Two inductive safety switches tell our AGV whether its platform is down or up. They need a steel target on the moving carriage.

Datum: underside of the carriage plate with the platform down; x = 0 on the switches' common vertical line.

The switches are fixed to the frame, 116 and 36 mm below the datum. Their faces are 17 mm square and sense steel up to 5 mm away; the target passes 3 mm in front. The carriage rises 60 mm, with 1.5 mm of overtravel at each end.

The lower switch may be on only near the bottom, the upper one only near the top, and neither in between. A dead switch must not look like an end position.

There is room from x −15 to 70 mm, and down to 140 mm. The carriage is a steel weldment, coated after welding. 200 a year.

A straight strip hanging from the carriage would cover the upper switch all the way down. So the target is an L: a short foot that the switches see, on a stem that stands out of their reach.

The foot is 37 mm high, because the switches are 80 mm apart, the stroke is 60 mm and a face is 17 mm high: 80 − 60 + 17. It lies from 87.5 to 124.5 mm below the datum. Its lower edge is level with the lower face's lower edge when down, and its upper edge with the upper face's upper edge when raised, so it covers a whole face at each end. Between 17 and 43 mm of lift it faces neither. With the overtravel it reaches down to 126 mm, within the 140 mm of room.

A 20 mm foot, reaching only to the switches' middles, would cover just 8.5 mm of a face's 17 mm height at each end of the stroke. The 5 mm range holds for a target that covers the whole face, so neither end position would be sure to be seen.

The foot starts at x −12 mm, so it covers the 8.5 mm half-width of a face. The stem runs from 24 to 48 mm, 15.5 mm clear of the faces and well outside the 5 mm range.

It carries no load. It is 6 mm S235, cut by laser, stiff enough to hold the 3 mm gap and easy to weld under the carriage. The inner corner has a 3 mm radius.

The part in FreeCAD (millimetres):

```python
"""Flag. Its foot is the lift switches' target; its stem stands aside, out of their reach."""

import FreeCAD as App
import Part
from FreeCAD import Vector

FRAME_T = 6
FLAG_W = 24
FLAG_L = 124.5  # down to the lower edge of the lower switch's face
FLAG_FOOT_H = 37  # covers a switch's whole face at each end of the stroke
FLAG_STEM_X = 36

toe, near, far, top = -FLAG_W / 2, FLAG_STEM_X - FLAG_W / 2, FLAG_STEM_X + FLAG_W / 2, FLAG_FOOT_H - FLAG_L
points = [(near, 0), (near, top), (toe, top), (toe, -FLAG_L), (far, -FLAG_L), (far, 0), (near, 0)]
outline = Part.makePolygon([Vector(x, -FRAME_T / 2, z) for x, z in points])
part = Part.Face(outline).extrude(Vector(0, FRAME_T, 0))
corner = [e for e in part.Edges if e.CenterOfMass.distanceToPoint(Vector(near, 0, top)) < 0.01]
part = part.makeFillet(FRAME_T / 2, corner)

result = part
Part.show(result)
```
